- Closes the round opening on each side of a robot's head. 2,000 a year.
- Datum: the centre of the opening, on the outer face of the head. From the seam this face falls away by 0.8 degrees to the front and to the rear.
- Opening: 50.1 mm diameter, through a wall 2.4 to 3.4 thick. It is split by a vertical seam: half lies in the front shell, half in the rear shell.
- The cap has to stay with the front shell when the rear one is taken off.
- A trim ring, 52 outside, 47 bore and 2 thick, is bonded to the cap alone and covers the gap between cap and shell. The cap has to centre it and lie flush under it.
- At least 10 mm is free behind the face.
- Seen from close by; light knocks only.

The cap is a shallow dish, 49.6 mm across and 3.4 deep, moulded in PC-ABS and painted. At this volume a simple two-part mould does it, with no slides.

Its outer band is flush with the head's face at the seam, and the ring lies flat on it. At the front and the rear of the opening the face has fallen away, and the ring stands about 0.35 off the shell. The middle stands 0.8 higher at 46.6 mm diameter and centres the ring's 47 mm bore.

The skirt has 0.5 mm of play in the opening and is as deep as the thicker wall. That gives a gap-filling adhesive a band to hold on the front half, while the rear shell slides away from the other.

Cap and opening can each come out of the mould 0.15 off, and 0.03 of paint on each wall takes another 0.12, so 0.42 is needed. A cap 50 across would have only 0.1, and would jam or hold the rear shell off. The ring covers the wider gap too.

The face is 2 mm thick, and the skirt, which lies under the ring, 1.8 at its rim and 2.4 at its root, so sink marks stay small. The mould is fed at the skirt's rim, where a flat 0.4 mm deep keeps the gate's stub clear of the shell.

The part in CadQuery (millimetres):

```python
"""Ear cap. Flush with the head's face at the seam; its raised middle centres the ring."""

import math
import cadquery as cq

DRAFT = 0.8  # degrees: on moulded pieces
SLOPE = math.tan(math.radians(DRAFT))

GATE_FLAT = 0.4  # on an ear cap's rim, so that the gate's stub clears the shell
EAR_D = 49.6  # 0.5 under the opening: moulding spread and paint can take 0.42
EAR_DEPTH = 3.4
RING_BORE = 47

r, middle = EAR_D / 2, RING_BORE / 2 - 0.2

cap = (
    cq.Workplane("XZ")
    .polyline([
        (0, 0.8), (middle, 0.8), (middle, 0), (r - EAR_DEPTH * SLOPE, 0),
        (r, -EAR_DEPTH), (r - 1.8, -EAR_DEPTH), (r - 2.4, -1.2), (0, -1.2),
    ])
    .close()
    .revolve(360, (0, 0), (0, 1))
    .edges(cq.selectors.NearestToPointSelector((0, 0, -1.2)))
    .fillet(1)
)

# The gate's flat, drafted like the rim
flat = (
    cq.Workplane("XZ")
    .polyline([
        (-r - 2, 0), (GATE_FLAT - r, 0),
        (GATE_FLAT - r - EAR_DEPTH * SLOPE, -EAR_DEPTH), (-r - 2, -EAR_DEPTH),
    ])
    .close()
    .extrude(8, both=True)
)

result = cap.cut(flat)
```
